Inside a drone's left wing, a flat servo that moves the aileron must be held firmly behind a removable cover in the 0.8 mm lower skin. The servo is 31 mm along the span, 30 mm fore and aft and 10 mm thick, with its middle 7 mm above the wing's lower surface and two 2 mm ears whose screw holes are 36 mm apart fore and aft; its lead leaves at the inboard side. The cover is 52 mm square and 1.5 mm thick, with four screws on a 44 mm square, and lies flush in a 52.8 mm opening centred on the servo to within 3 mm. At stall the servo gives 0.9 N m on a 16 mm arm, and 100 frames are needed a year.

At stall the pushrod pulls with 0.9 / 0.016 = 56 N, and the torque adds 25 N at each ear. Thin skin can't take that at two points, so the frame spreads it over a flange 62 mm square, which laps the opening's edge by 4.6 mm and is bonded to the skin.

I sinter it in PA12, because the flange has to follow the wing's curve while the pocket stays square to the servo. The pocket is 43 mm square and closed above, with 0.5 mm over the servo's case. Two solid blocks reach down to the ears, and the servo is screwed up against them from below.

The cover rests 1.5 mm deep, flush with the wing, on the rim and on four corner posts. All screws are 2.2 mm tapping screws in 1.7 mm holes, which the nylon holds without inserts. A slot in the inboard wall lets the lead out.

The model, in build123d:

```python
"""Servo frame left, as it lies in the wing: X runs outboard from the drone's middle, Y aft from the main spar and Z up from the chord plane.
The pocket is drawn in the bay's frame, whose z = 0 is the wing's lower surface."""

import functools
import math
from typing import NamedTuple
from build123d import *

class Foil(NamedTuple):
    """An aerofoil section across X: leading edge, chord, thickness and camber (shares of the chord), half its depth at nose and trailing edge;
    on a curled and swept tip, its rise and how much the slants stretch it in z and y."""
    x: float
    le: float
    chord: float
    thick: float
    camber: float = 0
    nose: float = 0
    land: float = 0.7
    rise: float = 0
    stretch: float = 1
    skew: float = 1


BOND = 0.1  # glue line
SEAM = 0.4  # gap round hatches and covers
SKIN, NOSE_LAND, LAND = 0.8, 1.05, 0.85  # a land is the skin and half its glue line
ROOT_X = 100
CURL_X = 1140
WING = (Foil(ROOT_X, -85, 293, 0.12, 0.02, NOSE_LAND, LAND), Foil(CURL_X, -42, 195, 0.12, 0.02, NOSE_LAND, LAND))
AILERON_X, AILERON_HINGE, AILERON_ROD_X, AILERON_RANGE = (623, 1121), (116.5, 102), 744, 20
STRIP_T = 0.5
HINGE_DEPTH = SKIN + BOND + STRIP_T / 2
BAY_AHEAD, COVER, COVER_T, COVER_X, COVER_HOLES = 58, 52, 1.5, -17, 44
SERVO, SERVO_X, SERVO_AXIS, SERVO_EARS, EAR_T = (31, 30, 10), -20, (8, 7), 18, 2
LOW = (Align.CENTER, Align.CENTER, Align.MIN)


def at(panel, x):
    """The section of a straight panel at x."""
    root, tip = panel
    t = (x - root.x) / (tip.x - root.x)
    return Foil(*(a + (b - a) * t for a, b in zip(root, tip)))


def height(f, y, side):
    """The upper (1) or lower (-1) surface of a four-digit NACA section."""
    s = min(max((y - f.le) / f.chord, 0), 1)
    half = 5 * f.thick * (0.2969 * math.sqrt(s) - 0.126 * s - 0.3516 * s ** 2 + 0.2843 * s ** 3 - 0.1036 * s ** 4)
    mean = f.camber * (1 - ((s - 0.4) / (0.4 if s < 0.4 else 0.6)) ** 2)
    return f.rise + f.stretch * (f.chord * (mean + side * half) + side * (f.nose + (f.land - f.nose) * s))


def surface(f, side, front=None, rear=None, wall=0.0, count=16):
    """One surface of a section from front to rear, wall under the skin."""
    a, b = (math.sqrt((y - f.le) / f.chord) for y in (f.le if front is None else front, f.le + f.chord if rear is None else rear))
    points = []
    for k in range(count + 1):
        y = f.le + f.chord * (a + (b - a) * k / count) ** 2
        lean = math.hypot(1, (height(f, y + 0.1, side) - height(f, y, side)) / 0.1)
        points.append(Vector(f.x, y, height(f, y, side) - side * wall * lean))
    return Edge.make_spline(points, parameters=list(range(count + 1)))


def closed(*parts):
    """A wire through edges and points in turn, with straight lines between them."""
    ends = [(p @ 0, p @ 1) if isinstance(p, Edge) else (Vector(p), Vector(p)) for p in parts]
    edges = []
    for part, (_, end), (start, _) in zip(parts, ends, ends[1:] + ends[:1]):
        edges += [part] if isinstance(part, Edge) else []
        edges += [Edge.make_line(end, start)] if (end - start).length > 1e-6 else []
    return Wire(edges)


def outline(f, front=None, rear=None, wall=0.0):
    return closed(surface(f, 1, front, rear, wall), surface(f, -1, front, rear, wall).reversed())


def core(panel, x0, x1, front, rear, wall):
    """The room inside a panel from x0 to x1, between two shares of the chord."""
    ends = [at(panel, x) for x in (x0, x1)]
    return Solid.make_loft([outline(f, f.le + front * f.chord, f.le + rear * f.chord, wall) for f in ends], ruled=True)


def inside(f):
    """The inner face of the wing skins."""
    back = 0.8 * SKIN
    chord = f.chord - back - SKIN / 2
    return f._replace(le=f.le + back, chord=chord, thick=f.thick * f.chord / chord, camber=f.camber * f.chord / chord, nose=f.nose - SKIN, land=f.land - SKIN)


WING_ROOM = tuple(inside(f) for f in WING)


def point(place, x=0, y=0, z=0):
    return (place * Pos(x, y, z)).position


def grid(size):
    return [(i * size[0] / 2, j * size[1] / 2) for j in (-1, 1) for i in (-1, 1)]


def tangent_frame(panel, origin, x_dir, depth=0.0):
    """A frame on a panel's lower surface: X along x_dir, Y aft, Z into the panel."""
    aft = Vector(-x_dir.Y, x_dir.X, 0).normalized()
    spots = [origin + aft * d for d in (-8, 0, 8)]
    front, middle, rear = (Vector(p.X, p.Y, height(at(panel, p.X), p.Y, -1)) for p in spots)
    return Plane(middle + Vector(0, 0, depth), x_dir, x_dir.cross(rear - front)).location


class Control(NamedTuple):
    """A hinged surface of a panel: its span, the y of the hinge at both ends, the x of the horn and its travel."""
    panel: tuple
    span: tuple
    line: tuple
    horn_x: float
    travel: float

    def hinge_at(self, x):
        y = self.line[0] + (self.line[1] - self.line[0]) * (x - self.span[0]) / (self.span[1] - self.span[0])
        return Vector(x, y, height(at(self.panel, x), y, -1))

    @property
    def axis(self):
        return (self.hinge_at(self.span[1]) - self.hinge_at(self.span[0])).normalized()

    @property
    def hinge(self):
        return tangent_frame(self.panel, self.hinge_at(self.horn_x), self.axis, HINGE_DEPTH)

    @property
    def bay(self):
        return tangent_frame(self.panel, point(self.hinge, y=-BAY_AHEAD), self.axis)

    @property
    def linkage(self):
        """A frame on the servo's shaft whose Y points at the hinge."""
        shaft = point(self.bay, 0, *SERVO_AXIS)
        return Plane(shaft, self.axis, self.axis.cross(self.hinge.position - shaft)).location

    @property
    def reach(self):
        return (self.hinge.position - self.linkage.position).length

    def along(self, x):
        return (x - self.horn_x) / self.axis.X


AILERON = Control(WING, AILERON_X, AILERON_HINGE, AILERON_ROD_X, AILERON_RANGE)
COVER_SCREWS = [(COVER_X + x, y) for x, y in grid((COVER_HOLES, COVER_HOLES))]
EAR_SCREWS = [(SERVO_X, end * SERVO_EARS) for end in (-1, 1)]


def servo_pocket():
    """The room for a servo under its cover, in the bay's frame."""
    with BuildPart() as pocket:
        with BuildSketch():
            with Locations((COVER_X, 0)):
                Rectangle(COVER_HOLES - 1, COVER_HOLES - 1)
            with Locations(*COVER_SCREWS):
                Circle(3.2, mode=Mode.SUBTRACT)
        extrude(amount=SERVO_AXIS[1] + SERVO[2] / 2 + 0.5)
        with Locations(*((x, math.copysign(SERVO_EARS + 1.5, y), SERVO_AXIS[1] + EAR_T / 2) for x, y in EAR_SCREWS)):
            Box(12, 8, 10, align=LOW, mode=Mode.SUBTRACT)
        with BuildSketch(Plane.XY.offset(COVER_T)):
            with Locations((COVER_X, 0)):
                RectangleRounded(COVER + 2 * SEAM, COVER + 2 * SEAM, 3 + SEAM)
        extrude(amount=-6)
        with Locations(*COVER_SCREWS):
            Cylinder(0.85, 8, align=LOW)
        with Locations(*EAR_SCREWS):
            Cylinder(0.85, 13.2, align=LOW)
        with Locations((COVER_X - COVER / 2, -5, SERVO_AXIS[1] + 1)):
            Box(24, 9, 6)  # the lead's way
    return pocket.part


@functools.cache
def make_servo_frame_left():
    pocket = servo_pocket()
    with BuildPart() as block:
        with BuildSketch(Plane.XY.offset(-2)):
            with Locations((COVER_X, 0)):
                RectangleRounded(COVER + 10, COVER + 10, 6)
        extrude(amount=5.5)
        with Locations((COVER_X, 0)):
            Box(COVER - 2, COVER - 2, 14.2, align=LOW)
        add(pocket, mode=Mode.SUBTRACT)
    with BuildPart() as frame:
        add(AILERON.bay * block.part)
        add(core(WING_ROOM, AILERON_ROD_X - 70, AILERON_ROD_X + 40, 0.1, 0.9, BOND), mode=Mode.INTERSECT)
    return frame.part


result = make_servo_frame_left()
```
